- Carries a wing servo's torque from its last wheel to the horn, and turns the position sensor.
- Datum: the axis, Z = 0 at the ball bearing's lower face.
- Bearing: bore 3 mm, Z 0 to 2.
- Last wheel: Z −2.2 to 0, pressed on from below; bore 2.79 mm with a flat 1.0 mm from the axis.
- Bush: bore 1.55 mm, Z −9.2 to −5.7.
- Sensor: hole 1.5 mm with a flat 0.45 mm from the axis, Z −13.2 to −9.8. No lost motion is allowed.
- Other gears' teeth pass 1.0 mm from the axis between Z −5.4 and −2.5.
- Horn: 15 teeth on 3.9 mm, M2 screw; the cover's top is at Z 2.6, its hole 4.1 mm.
- Stall on a 10 mm horn: 0.255 N m, and up to 37 N at the bush.
- 50,000 a year.

Every neighbour asks for its own diameter, so the shaft steps down from the horn to the sensor. At this volume a cold-headed blank saves bar. It is then turned, the spline is hobbed and the flats are milled. The steel is 42CrMo4, nickel-plated.

The spline's lower shoulder rests on the bearing. The wheel, pressed on a 2.8 mm seat from below, traps the bearing against it. A flat on that seat drives the shaft.

Below the wheel the shank is 1.8 mm, which clears the passing teeth by 0.1 mm. It bends under 37 N × 5.25 mm, about 340 MPa, and carries no driving torque.

The tail is 1.53 mm: 0.02 mm free in the bush, and 0.03 mm tight in the sensor's hole. Its own flat turns the sensor without play.

The M2 thread runs 3.6 mm deep. Round it, the 3 mm journal sees about 60 MPa in torsion.

The part in CadQuery (millimetres):

```python
"""Output shaft, horn end up, with the tail's end on Z = 0; the ball bearing's lower face, the brief's datum, is at Z = 12.2.

The heights in the constants and in SHAFT_PROFILE count from the servo's bottom, 9.2 below the tail's end.
"""

from math import radians, tan
import cadquery as cq

HEIGHT = 24
LEAD_IN = 0.15
FACE, OUTPUT_FACE = {1: 0.8, 2: 0.5, 3: 0.7, 4: 1.1}, 2
WHEEL_GAP = 0.3
END_PLAY = 0.05
BEARING_LIP = 0.6
CEILING = HEIGHT - BEARING_LIP
BEARING_BORE = 3
BEARING_W = 2
BEARING_Z = CEILING - BEARING_W
HUB_H = 0.2
OUTPUT_WHEEL_Z = BEARING_Z - HUB_H - OUTPUT_FACE
LEVEL = {n: OUTPUT_WHEEL_Z - sum(FACE[k] + WHEEL_GAP for k in FACE if k >= n) for n in FACE}
PLINTH_Z = LEVEL[2] - WHEEL_GAP
SPLINE_D, SPLINE_ROOT_D, SPLINE_TEETH = 3.9, 3.15, 15
SPLINE_GROOVE_W = 0.6  # with the round root that the hob leaves
SPLINE_TOP = 26.8
SPLINE_CHAMFER = 0.2
HORN_THREAD_D = 2
HORN_SINK_D = 2.3
HORN_THREAD_DEPTH, HORN_DRILL_D, HORN_DRILL_DEPTH = 3.6, 1.6, 4.4
SEAT_D, SEAT_FLAT, SHANK_D = 2.8, 1, 1.8
TAIL_D, TAIL_Z, TAIL_FLAT, TAIL_FLAT_L = 1.53, 9.2, 0.48, 2.7  # tight in the potentiometer's D-hole
UP = (True, True, False)


def level(z):
    return cq.Workplane("XY", origin=(0, 0, z))


def turned(profile):
    """Half section of a solid of revolution, from (diameter, z) along its outside."""
    points = [(0, profile[0][1]), *[(d / 2, z) for d, z in profile], (0, profile[-1][1])]
    return cq.Workplane("XZ").polyline(points).close()


SHAFT_PROFILE = [
    (TAIL_D - 2 * LEAD_IN, TAIL_Z), (TAIL_D, TAIL_Z + LEAD_IN), (TAIL_D, PLINTH_Z + END_PLAY),
    (SHANK_D, PLINTH_Z + END_PLAY), (SHANK_D, OUTPUT_WHEEL_Z),
    (SEAT_D - 2 * LEAD_IN, OUTPUT_WHEEL_Z), (SEAT_D, OUTPUT_WHEEL_Z + LEAD_IN), (SEAT_D, BEARING_Z),
    (BEARING_BORE, BEARING_Z + LEAD_IN), (BEARING_BORE, CEILING),
    (SPLINE_D, CEILING), (SPLINE_D, SPLINE_TOP - SPLINE_CHAMFER), (SPLINE_D - 2 * SPLINE_CHAMFER, SPLINE_TOP),
]
SHAFT_L = SPLINE_TOP - TAIL_Z

shaft = turned([(d, z - TAIL_Z) for d, z in SHAFT_PROFILE]).revolve(360, (0, 0, 0), (0, 1, 0))
grooves = (
    level(CEILING - TAIL_Z)
    .polarArray(SPLINE_ROOT_D / 2 + SPLINE_GROOVE_W, 0, 360, SPLINE_TEETH)
    .slot2D(2 * SPLINE_GROOVE_W, SPLINE_GROOVE_W)
    .extrude(SPLINE_TOP - CEILING)
)
shaft = shaft.cut(grooves)

# The wheel drives the shaft by one flat, and the shaft drives the potentiometer by the other
seat_flat = level(0).center(SEAT_FLAT + SEAT_D / 2, 0).box(SEAT_D, SEAT_D, BEARING_Z - TAIL_Z, centered=UP)
tail_flat = level(0).center(TAIL_FLAT + TAIL_D / 2, 0).box(TAIL_D, TAIL_D, TAIL_FLAT_L, centered=UP)
shaft = shaft.cut(seat_flat).cut(tail_flat)

# M2 for the horn's screw
drill_tip = cq.Solid.makeCone(
    HORN_DRILL_D / 2, 0, HORN_DRILL_D / 2 / tan(radians(70)),
    pnt=cq.Vector(0, 0, SHAFT_L - HORN_DRILL_DEPTH), dir=cq.Vector(0, 0, -1),
)
shaft = (
    shaft
    .faces(">Z").workplane(origin=(0, 0, SHAFT_L))
    .cskHole(HORN_THREAD_D, HORN_SINK_D, 90, depth=HORN_THREAD_DEPTH)
    .faces(">Z").workplane(origin=(0, 0, SHAFT_L))
    .hole(HORN_DRILL_D, HORN_DRILL_DEPTH)
    .cut(cq.Workplane(obj=drill_tip))
)

result = shaft
```
